A ballasted lifting machine of about 1,420 kg is moved by hand pallet truck. Its frame is too high for the forks, so four bearers under the floor plate pass the weight to them.

Datum: middle of the base, heights from the ground.
- The heights hold with the machine's levelling feet screwed right in.
- The bearer starts at the side face of an 80 x 80 mm cross beam, at x = 40, and lies along x at y = 220.
- The floor plate's underside is at 275, flush with the beam's top. Both can be welded to.
- The forks run along y and cover x = 110 to 270. They are 85 high when down and 190 when up.
- Raised, the truck must lift the machine's feet at least 30 off the ground.
- A ballast bolt's nut, 28 across, hangs under the plate at x = 300, y = 278.
- Load: 7 kN at x = 190, when the base rocks on two bearers.
- Outdoor yards, scraping forks. 480 a year.

The underside has to be at 160 mm or lower for 30 mm of lift, and well above 85 mm so that the forks can enter. A tube 120 mm high under the plate puts it at 155 mm: 35 mm of lift, and 70 mm of room over the lowered forks. Feet screwed out by more than 5 mm would bring the lift under 30 mm, so they are screwed back in before a move.

I saw it from 120 x 60 x 5 mm S235 tube, with square ends and no holes. A length of 260 mm carries it from the beam to x = 300, 30 mm past the fork's outer edge. At 60 mm wide its side stands at y = 250, 14 mm clear of the ballast nut.

Taken as a cantilever from the beam, it sees 7 kN x 0.15 m = 1.05 kN m. The beam is 80 mm high, so it holds only the upper 80 mm of the tube's end. That part has a section modulus of about 14 cm³, which gives 75 MPa, a third of S235's yield, and the weld to the floor plate lowers it further. Clear of the beam the whole tube has 48 cm³ and sees less than 22 MPa. The 5 mm wall is there for scraping forks more than for strength. The upper 80 mm of one end is welded to the beam and the top edges to the plate.

The model, in build123d:

```python
"""Bearer, along X. The origin is the middle of its end at the beam: x = 40, y = 220, 215 above the ground."""

from collections import namedtuple
from math import radians, tan
from build123d import *

Tube = namedtuple("Tube", "w h wall")  # corners are 2 x wall outside
ARM_TUBE = Tube(60, 120, 5)
BEARER_L = 260


def tube_section(size, plane=Plane.YZ):
    with BuildSketch(plane) as section:
        RectangleRounded(size.w, size.h, 2 * size.wall)
        RectangleRounded(size.w - 2 * size.wall, size.h - 2 * size.wall, size.wall, mode=Mode.SUBTRACT)
    return section.sketch


size = ARM_TUBE
x0 = 0
x1 = BEARER_L
start = 0
end = 0

with BuildPart() as bar:
    extrude(Pos(x0 - size.h, 0, 0) * tube_section(size), amount=x1 - x0 + 2 * size.h)
    split(bisect_by=Plane((x0, 0, 0), z_dir=(1, 0, -tan(radians(start)))), keep=Keep.TOP)
    split(bisect_by=Plane((x1, 0, 0), z_dir=(1, 0, -tan(radians(end)))), keep=Keep.BOTTOM)

result = bar.part
```
